Four of these legs, 600 a year, steady an indoor robot stand, each running straight out under a 650 mm square steel floor plate. Measured from the stand's centre, the plate's edge is at 325 mm, two M8 bolts come down through it at 150 and 235 mm, and the M12 stud of a levelling foot stands at 515 mm; the plate's underside is 90 mm above the floor and the top of the foot's hexagon 28 mm. When the stand is about to tip, one foot can push up with 1.1 kN, and crews unbolt the legs at every move, so repeated tightening must not crush them.

The foot bends the leg over the plate's edge: 1.1 kN x 190 mm = 209 N m. A 30 x 30 x 2 mm square tube in S235 has a section modulus of about 1.87 cm³, so it sees 112 MPa, under half its yield. It is sawn 425 mm long, from 120 to 545 mm, which leaves 30 mm beyond the stud.

Tightening a bolt across a hollow tube would dent it. At each M8 bolt the lower wall has a 9 mm hole and the upper one 14.5 mm, so a sleeve can stand on the lower wall and carry the clamping force straight to the plate. At the foot this is turned over: 13.5 mm above and 20.5 mm below, for a sleeve under the upper wall.

Between the plate's edge and the foot's holes the walls stay whole. At 380 mm the full section sees 1.1 kN x 135 mm / 1.87 cm³ = 79 MPa. An 11 mm hole through both walls there would carry nothing and raise this to 1.1 kN x 135 mm / 1.29 cm³ = 115 MPa. That is still under half the yield, but more than at the plate's edge, and for a hole without a use.

CAD program (OpenSCAD, mm):

```openscad
// Side outrigger. x runs out from the stand's centre; z = 0 is the tube's mid-height, 75 mm above the floor.

$fn = 96;

CLEAR_8 = 9;
CLEAR_12 = 13.5;

TUBE = 30;
TUBE_WALL = 2;
TUBE_R = 3;

// from the stand's centre
start = 120;
end = 545;
bolts = [150, 235];
foot = 515;

// sleeves keep the bolts and the nuts of the feet from crushing the tubes
SPACER_D = 14;
FOOT_SPACER_D = 20;


module rounded_square(size, r) {
    offset(r = r)
        square(size - 2 * r, center = true);
}


// Along x
module square_tube(start, end) {
    translate([start, 0, 0])
        rotate([90, 0, 90])
            linear_extrude(height = end - start)
                difference() {
                    rounded_square(TUBE, TUBE_R);
                    rounded_square(TUBE - 2 * TUBE_WALL, TUBE_R - TUBE_WALL);
                }
}


difference() {
    square_tube(start, end);

    for (x = bolts)
        translate([x, 0, 0]) {
            cylinder(d = CLEAR_8, h = 2 * TUBE, center = true);
            cylinder(d = SPACER_D + 0.5, h = TUBE);
        }

    translate([foot, 0, 0]) {
        translate([0, 0, -TUBE])
            cylinder(d = FOOT_SPACER_D + 0.5, h = TUBE);
        cylinder(d = CLEAR_12, h = 2 * TUBE, center = true);
    }
}
```
